This is the plug the user sees in the basin's outlet. It must fall shut by weight alone: 0.8 N in all is needed to bend its seal, and the parts hung beneath it supply 0.23 N.

Take the top of the gasket under the drain flange as zero. The flange's seat is a 45 degree cone, 43 mm across at +2.5 and 32 mm at -3. When shut, the plug's cap should have its underside at +0.2 and hide the seal without touching the cone.

The seal is a rubber ring with a 24.2 mm hole. Its hub is 28 mm across and 3.2 mm high, directly under the cap, and it must stay on when the plug is lifted out. Below hang a plastic guide and its two lock nuts on an M5 screw, on the plug's axis.

Soap, toothpaste and cleaners reach every face. 20,000 a year.

Weight rules out a plastic plug. In C360 brass the shape comes to about 7.8 cm³, or 66 g, which gives 0.65 N. With the parts below, that is 0.88 N, which is 0.08 N over the 0.8 N needed and is all there is for friction. The weight sets the cap's thickness: with a 2 mm edge and 4 mm in the middle it would be 9 g, or 0.09 N, lighter, and the 0.79 N in all would be 0.01 N short. Closing still has to be tested.

The cap is 37 mm across. At its underside the cone is 38.4 mm, so 0.7 mm stays free all round. The top slopes from a 3 mm edge to 5 mm, so water runs off.

The seal sits in a groove 3.2 mm high with a 25 mm root, which stretches the ring's 24.2 mm hole by 3%. A 28 mm lip, 1.5 mm thick, holds it from below, and the rubber can be pulled over it.

A 9 mm boss runs down to 22 mm below the cap. It is tapped M5, 11 mm deep, in a 14 mm hole, so the tap has room at the end.

Every face is round, so it is turned from bar, then polished and nickel plated.

CAD program (CadQuery, mm):

```python
"""Stopper. Heights count from the cap's underside, which is 0.2 above the top of the flange's gasket when shut."""

from math import radians, tan
import cadquery as cq

M5 = (5, 0.8)
STOPPER_D, STOPPER_H, STOPPER_GROOVE_D, STOPPER_GROOVE, LIP_D, LIP_Z = 37, 5, 25, 3.2, 28, -4.7
STOPPER_BOSS_D = 9
STOPPER_END = -22
STOPPER_TAP = 11
STOPPER_DRILL = 14


def turned(*points):
    """A round piece with its half section through (diameter, z)."""
    path = [(d / 2, z) for d, z in points]
    return cq.Workplane("XZ").polyline(path).close().revolve(360, (0, 0), (0, 1))


def drilled(d, z0, z1):
    """A blind hole from z0 that ends in a 140 degree point."""
    point = d / 2 * tan(radians(20)) * (1 if z1 > z0 else -1)
    return turned((0, z0), (d, z0), (d, z1), (0, z1 + point))


def minor(thread):
    return thread[0] - thread[1]


stopper = turned(
    (0, STOPPER_END), (STOPPER_BOSS_D, STOPPER_END), (STOPPER_BOSS_D, LIP_Z), (LIP_D, LIP_Z),
    (LIP_D, -STOPPER_GROOVE), (STOPPER_GROOVE_D, -STOPPER_GROOVE), (STOPPER_GROOVE_D, 0), (STOPPER_D, 0),
    (STOPPER_D, STOPPER_H - 2), (STOPPER_D / 2, STOPPER_H), (0, STOPPER_H),
)
stopper = stopper.faces("<Z").edges().chamfer(0.3)
stopper = stopper.cut(drilled(minor(M5), STOPPER_END, STOPPER_END + STOPPER_DRILL))
stopper = stopper.cut(
    cq.Workplane("XY", origin=(0, 0, STOPPER_END)).circle(M5[0] / 2).extrude(STOPPER_TAP)
)

result = stopper
```
